This plate closes the rear end of a welded box beam on a driverless carrier, yet equipment must pass through it.

Heights are from the floor, widths from the beam's centre line.

- The beam is 350.9 mm wide inside, from 41.4 to 270.5 mm high, with weld seams along its four inner corners.
- A screw jack 110 mm wide goes in from the rear on the centre line. On its way it takes up 59 to 239 mm of height.
- A laser scanner, 88 mm diameter and 68 to 210 mm high, has its axis 47 mm inside the plate's outer face. It looks out 60° to either side.
- A cover and a contact bumper, about 13 kg together, are held by M8 screws from the rear: two at ±160, height 64; four at ±150, heights 125 and 245.
- Screws must be removable for service with no access from inside.
- 20 a year.

The jack sets the opening's height and the scanner its width. The jack passes between 59 and 239 mm, so I open the plate from 56 to 250. At the outer face the scanner's view is 47 × tan 60° = 81 mm to each side, and 100 mm clears it, so the opening is 200 × 194 mm with 8 mm corner radii.

That leaves 75 mm of plate at each side, where all six screws fall, and strips of 15 and 20 mm below and above that still tie the sides together.

Nobody can hold a nut inside the closed beam, so the holes are tapped M8 straight into the plate. At 9.53 mm it gives more than one diameter of thread. It is laser-cut from S355, then drilled and tapped. The four outer corners are cut off by 8 mm to clear the beam's seams.

The part in CadQuery (millimetres):

```python
"""Beam end plate, drawn lying flat.

X is the width from the beam's centre line, Y the height from the floor; z = 0 is the outer face.
"""

import cadquery as cq

THIN_T = 6.35
PLATE_T = 9.53
HALF_WIDTH = 1045
UNDERSIDE, DECK = 35, 280
BEAM_INNER = 675
BEAM_ROOM = HALF_WIDTH - BEAM_INNER - 2 * PLATE_T
END_OPENING = (200, 194)
END_OPENING_Z = 153


def grid(xs, ys):
    return [(x, y) for x in xs for y in ys]


def either(half):
    return -half, half


END_SCREWS, BUMPER_SCREWS = grid(either(160), [64]), grid(either(150), (125, 245))


# The inside of a beam, with its corners cut for the seams.
plate = (
    cq.Workplane("XY")
    .center(0, (UNDERSIDE + THIN_T + DECK - PLATE_T) / 2)
    .rect(BEAM_ROOM, DECK - PLATE_T - UNDERSIDE - THIN_T)
    .extrude(-PLATE_T)
    .edges("|Z")
    .chamfer(8)
)

opening = (
    cq.Workplane("XY")
    .center(0, END_OPENING_Z)
    .rect(*END_OPENING)
    .extrude(-PLATE_T)
    .edges("|Z")
    .fillet(8)
)

result = (
    plate.cut(opening)
    .faces(">Z")
    .workplane(origin=(0, 0, 0))
    .pushPoints([*END_SCREWS, *BUMPER_SCREWS])
    .hole(8)
)
```
